23 of these form each endless track of a 540 g toy robot, closed by a child without tools; with two tracks that makes 4.6 million a year. Taking the track's centre line and the hinge line as datum, hinges are 12.0 mm apart; a sprocket rim 4.0 wide pulls in the middle with 2.6 mm round pockets on a radius of 19.4, and two pulleys of radius 25.3 carry the track with their inner faces 8.1 to each side, their hinges lying on a radius of 23.2. The pull reaches 5.2 N, the floor may be carpet, and a fixed wall stands 20 mm from the centre line on one side. On the other side a thin beam, 39.8 long, turns with the sprocket, its inner face 8.1 from the centre line.

Hinge, tooth and tread should come out of the mould in one piece, so each link has a bar at one end and two hooks at the other. Acetal slides on itself and is springy enough for the hooks to snap on and to be stripped from the tool.

The bar is 2.4 mm thick in a 2.6 bore, and the hook's mouth is about 2.1. Even if the bar were carried only at its ends, 12 mm apart, 5.2 N would bend it to 5.2 x 12 / 4 / 1.36 = 11 MPa.

The hooks start 2.6 from the centre and clear the sprocket by 0.6. The cheeks end at 7.8, 0.3 inside the pulleys, and so guide the track. Both are bevelled by 0.8 toward their tips to lead a drifted track back.

The plate is 38 wide, 1 mm short of the wall, with bevelled corners in case it touches. Its underside, 3.0 above the hinges, rests on the pulleys. Three ribs 0.9 high grip the carpet.

The part in build123d (millimetres):

```python
"""Track link."""

import math
from functools import cache
from build123d import *

PITCH = 8.0
DRAFT = 0.6
LEAN = math.tan(math.radians(DRAFT))
HOLE_D = 4.9
COUNTERBORE_D = 5.9
LINK_PITCH = 12.0
LINK_W = 38.0
LINK_L = 11.2
LINK_UNDER = 3.0  # heights above the hinge line
LINK_FACE = 4.1
LINK_TREAD = 5.0
LINK_RIB = 1.8  # three of them, evenly spaced round the track
LINK_BAR = 2.4
LINK_EYE = 4.6
LINK_HOOK = (2.6, 5.8)  # from, to, on each side of the middle
LINK_CHEEK = (6.0, 7.8)
LINK_LEAD = 0.8  # bevel of the guiding faces, from the hinge line to the tips
LINK_CORNER = (0.5, 1.2)  # bevel of the plate's corners, across and along the track: it leads them past the fixed wall's edges
X = Vector(1, 0, 0)
Z = Vector(0, 0, 1)


def element(builder, *ports):
    """The finished piece, with the places where others plug into it."""
    part = builder.part
    part.ports = [one for some in ports for one in (some if isinstance(some, list) else [some])]
    return part


def box(xs, ys, zs, mode=Mode.ADD):
    with Locations(tuple(sum(span) / 2 for span in (xs, ys, zs))):
        Box(*(abs(span[1] - span[0]) for span in (xs, ys, zs)), mode=mode)


def turned(profile, at=(0, 0, 0), way=Z, mode=Mode.ADD):
    """Revolves (radius, height) points about a line."""
    frame = Plane(at, z_dir=way)
    with BuildSketch(Plane(at, x_dir=frame.x_dir, z_dir=-frame.y_dir)) as section:
        with BuildLine():
            Polyline(*profile, close=True)
        make_face()
    revolve(section.sketch, Axis(at, way), mode=mode)


def rod(d, start, end, at=(0, 0, 0), way=Z, mode=Mode.ADD, draft=False):
    """A round from start to end along a line; with draft it is d across at its end and wider at its start."""
    wider = abs(end - start) * LEAN * draft
    turned([(0, start), (d / 2 + wider, start), (d / 2, end), (0, end)], at, way, mode)


@cache
def make_track_link():
    """x across the track, z outward from the hinge line; the bar lies at +y and the hooks at -y."""
    hinge, half, end, eye = LINK_PITCH / 2, LINK_W / 2, LINK_L / 2, LINK_EYE / 2
    notch, tongue = hinge - 1.6, hinge + 1.35
    across, along = LINK_CORNER
    edge = [(half - across, -end), (half, along - end), (half, end - along), (half - across, end)]
    with BuildPart() as piece:
        with BuildSketch(Plane.XY.offset(LINK_UNDER)):
            Polygon(*edge, *[(-x, -y) for x, y in edge], align=None)
            with Locations((0, notch + 2)):
                Rectangle(2 * LINK_CHEEK[0], 4, mode=Mode.SUBTRACT)
            with Locations((0, 2 - tongue)):
                Rectangle(2 * LINK_HOOK[1], 4)
        extrude(amount=LINK_FACE - LINK_UNDER)
        high = LINK_TREAD - LINK_FACE
        with BuildSketch(Plane.YZ):  # ribs
            with Locations((0, LINK_FACE)), GridLocations(LINK_PITCH / 3, 0, 3, 1):
                Trapezoid(LINK_RIB, high, 72, align=(Align.CENTER, Align.MIN))
        extrude(amount=half - 0.4, both=True)
        with BuildSketch(Plane.XZ):  # their ends are bevelled
            for side in (1, -1):
                Polygon(*[(side * (half - 0.4), LINK_FACE), (side * (half - 0.4), LINK_TREAD), (side * (half - 0.4 - 2 * high), LINK_TREAD)][::side], align=None)
        extrude(amount=end, both=True, mode=Mode.SUBTRACT)
        box((-LINK_CHEEK[0], LINK_CHEEK[0]), (LINK_PITCH / 3 - LINK_RIB / 2, end), (LINK_FACE, LINK_TREAD), Mode.SUBTRACT)
        with BuildSketch(Plane.XY.offset(LINK_FACE)):  # rings round the holes
            with GridLocations(2 * PITCH, 0, 2, 1):
                Circle(3.8)
            Circle(2.9)
        extrude(amount=LINK_TREAD - LINK_FACE)
        rod(3.8, LINK_FACE, LINK_TREAD, mode=Mode.SUBTRACT)
        for side in (1, -1):
            rod(HOLE_D, LINK_UNDER, LINK_TREAD, (side * PITCH, 0, 0), mode=Mode.SUBTRACT)
            rod(COUNTERBORE_D, LINK_FACE, LINK_TREAD, (side * PITCH, 0, 0), mode=Mode.SUBTRACT)
            with BuildSketch(Plane.YZ.offset(side * LINK_CHEEK[0])):
                with Locations((hinge, 0)):
                    Circle(eye)
                Polygon((hinge - eye, 0), (end, 0), (end, LINK_UNDER), (hinge - eye, LINK_UNDER), align=None)
            extrude(amount=side * (LINK_CHEEK[1] - LINK_CHEEK[0]))
            with BuildSketch(Plane.YZ.offset(side * LINK_HOOK[0])):
                Polygon((-tongue, 0), (eye - hinge, 0), (eye - hinge, LINK_UNDER), (-tongue, LINK_UNDER), align=None)
                with Locations((-hinge, 0)):
                    Circle(eye)
                    Circle(LINK_BAR / 2 + 0.1, mode=Mode.SUBTRACT)
                    Polygon((-1.04, 0), (-1.04, -1.1), (-1.5, -eye), (1.5, -eye), (1.04, -1.1), (1.04, 0), align=None, mode=Mode.SUBTRACT)
            extrude(amount=side * (LINK_HOOK[1] - LINK_HOOK[0]))
            # bevels lead the hooks over the sprocket's rim, and the cheeks between the pulleys and past the thin beam
            for face, lead in ((LINK_HOOK[0], LINK_LEAD), (LINK_CHEEK[1], -LINK_LEAD)):
                with BuildSketch(Plane.XZ):
                    Polygon((side * face, 0), (side * face, -2 * eye), (side * (face + 2 * lead), -2 * eye), align=None)
                extrude(amount=LINK_PITCH, both=True, mode=Mode.SUBTRACT)
        rod(LINK_BAR, -LINK_CHEEK[0], LINK_CHEEK[0], (0, hinge, 0), X)
    return element(piece)


result = make_track_link()
```
